Mortar on a feed belt must not fall behind it onto the cabinet. Design the wall that closes this gap. x is from the cabinet's rear, y from its centre, z from the floor.

- **Cabinet:** front face x 520, lid top z 540. Tapping screws at y 0 and ±300, z 520.
- **Belt:** rear surface x 542, up to 2.5 mm nearer when tightened; top about z 596.
- **Side walls:** y ±502.
- **Belt brackets:** their feet lie on the cabinet's face from y ±368 outward, below the lid.
- **Posts:** 16 mm square at y ±172, x 520 to 536, up to z 633.
- **Hopper rails:** 4 mm thick at y ±190. They sink to about z 605.
- **Belt screws:** at y ±407, sloping; their axes cross x 542 at z 589, and a socket turns them from behind.

It takes only splashes and scraping. One per machine, 300 a year.

The guard carries no load, so 1 mm stainless is enough. Two bends make a step: a lower leg on the cabinet's face, a shelf just above the lid's height, and an upper leg to z 622. The bends also stiffen a sheet 996 mm long, which stands 4 mm clear of each side wall.

The step's depth is a compromise. The upper leg's front face is at x 539, 3 mm behind the belt, and still 0.5 mm clear when the belt is fully tightened. Its rear face at 538 passes in front of the posts, which end at 536.

The rest is cut by laser in the flat:
- notches 24 mm wide let the posts through the shelf;
- slots 12 mm wide, open at the top and down to z 598, let the rails sink;
- 18 mm holes admit a socket to the belt screws;
- the lower leg stops at y ±366, to let the belt brackets sit flat on the cabinet.

Two of these cuts are set by their neighbours:
- The socket holes are centred at z 591.4, where the sloping screw axes pass through the guard. The screws' 8 mm socket, 12 mm in outside diameter and tilted 32°, reaches 7.4 mm above its axis, to z 598.8, so an 18 mm hole leaves it 1.6 mm. A 16 mm hole at z 589.3, the axes' height at x 542, would end at 597.3 and stop the socket by 1.5 mm.
- The lower leg's ends stay 2 mm short of the brackets' feet. With no gap, a few tenths of error would put a foot on top of the sheet.

CAD program (build123d, mm):

```python
"""Back guard."""

import math
from functools import cache
from build123d import *

SIDES = (-1, 1)                                   # near, far
X, Y, Z = Vector(1, 0, 0), Vector(0, 1, 0), Vector(0, 0, 1)
CUT = Mode.SUBTRACT
CLEAR = {3: 3.4, 4: 4.5, 5: 5.5, 6: 6.6, 8: 9, 10: 11, 12: 13}
SKIN = 1
BEND_R = 2
CAB_D = 520
LID_Z = 540
SHOULDER = 12
COAT_X = 645
CUP_D = 32
IDLE_ROLLER = (560, 578)
DRIVE_ROLLER = (608, 548)
TAKE_UP_Y = 407
TAKE_UP_L = 50
THROAT_HALF = 498
GUARD_SCREWS, GUARD_Z = (-300, 0, 300), 520
GUARD_STEP = 19                                   # clears the belt at full take-up
BAR_Z = 802
POST = 16
POST_Y = 172
RAIL_T = 4


def polar(r, angle, centre=(0, 0)):
    return centre[0] + r * math.cos(math.radians(angle)), centre[1] + r * math.sin(math.radians(angle))


def bearing_of(a, b):
    """Direction from a to b, in degrees."""
    return math.degrees(math.atan2(b[1] - a[1], b[0] - a[0]))


BELT_ANGLE = bearing_of(IDLE_ROLLER, DRIVE_ROLLER)
RAIL_PLANE = POST_Y + POST / 2 + SHOULDER - 0.3 - RAIL_T / 2
TAKE_UP_HEAD = polar(-CUP_D / 2 - TAKE_UP_L, BELT_ANGLE, DRIVE_ROLLER)


def outline(*points):
    """A face through corners (x, y), or (x, y, radius) where rounded."""
    with BuildSketch() as face:
        Polygon(*[p[:2] for p in points], align=None)
        for x, y, r in [p for p in points if len(p) == 3]:
            fillet(face.vertices().sort_by_distance((x, y, 0))[0], r)
    return face.sketch


def rounded(x0, x1, y0, y1, r):
    return outline((x0, y0, r), (x1, y0, r), (x1, y1, r), (x0, y1, r))


def folded(path, t, r=BEND_R):
    """The section of a sheet with bends of inner radius r; the metal lies to the left of the path."""
    ways = [(Vector(b) - Vector(a)).normalized() for a, b in zip(path, path[1:])]
    left = [Z.cross(w) * t for w in ways]
    one, other = [path[0]], [tuple(Vector(path[0]) + left[0])[:2]]
    for p, a, b, u, v in zip(path[1:], ways, ways[1:], left, left[1:]):
        outer = a.cross(b).Z > 0
        one.append((*p, r + t if outer else r))
        other.append((*tuple(Vector(p) + (u + v) / (1 + a.dot(b)))[:2], r if outer else r + t))
    return outline(*one, path[-1], tuple(Vector(path[-1]) + left[-1])[:2], *other[::-1])


def raise_y(face, y0, y1, mode=Mode.ADD):
    """The face is drawn in (x, z)."""
    extrude(Plane.XZ.offset(-y0) * face, y1 - y0, dir=Y, mode=mode)


def raise_x(face, x0, x1, mode=Mode.ADD):
    """The face is drawn in (y, z)."""
    extrude(Plane.YZ.offset(x0) * face, x1 - x0, dir=X, mode=mode)


def block(x0, x1, y0, y1, z0, z1, mode=Mode.ADD):
    with Locations(((x0 + x1) / 2, (y0 + y1) / 2, (z0 + z1) / 2)):
        Box(abs(x1 - x0), abs(y1 - y0), abs(z1 - z0), mode=mode)


def rods(d, way, length, *starts, mode=Mode.ADD):
    with Locations(*[Plane(p, z_dir=way) for p in starts]):
        Cylinder(d / 2, length, align=(Align.CENTER, Align.CENTER, Align.MIN), mode=mode)


def bores(d, way, depth, *starts):
    rods(d, way, depth, *starts, mode=CUT)


def holes(d, *points, way=Z, reach=60):
    """Holes through all that lies within reach of the points."""
    bores(d, way, 2 * reach, *[Vector(p) - way * reach for p in points])


@cache
def make_back_guard():
    half, foot = THROAT_HALF, 366                     # the lower leg ends 2 short of the belt brackets' feet
    with BuildPart() as part:
        raise_y(folded([(CAB_D + GUARD_STEP, 622), (CAB_D + GUARD_STEP, LID_Z), (CAB_D + SKIN, LID_Z), (CAB_D + SKIN, GUARD_Z - 10)][::-1], SKIN), -half, half)
        for s in SIDES:
            block(CAB_D, CAB_D + SKIN + BEND_R, s * foot, s * half, 0, LID_Z + SKIN, CUT)
            block(CAB_D, COAT_X, s * POST_Y - 12, s * POST_Y + 12, 0, LID_Z + 10, CUT)
            raise_x(rounded(s * RAIL_PLANE - 6, s * RAIL_PLANE + 6, 598, BAR_Z, 2), CAB_D, COAT_X, CUT)
        holes(CLEAR[4], *[(CAB_D, y, GUARD_Z) for y in GUARD_SCREWS], way=X)
        holes(18, *[(CAB_D, s * TAKE_UP_Y, polar(-16, BELT_ANGLE, TAKE_UP_HEAD)[1]) for s in SIDES], way=X)     # for a socket on the take-up screws, whose axes cross the sheet here
    return part.part


result = make_back_guard()
```
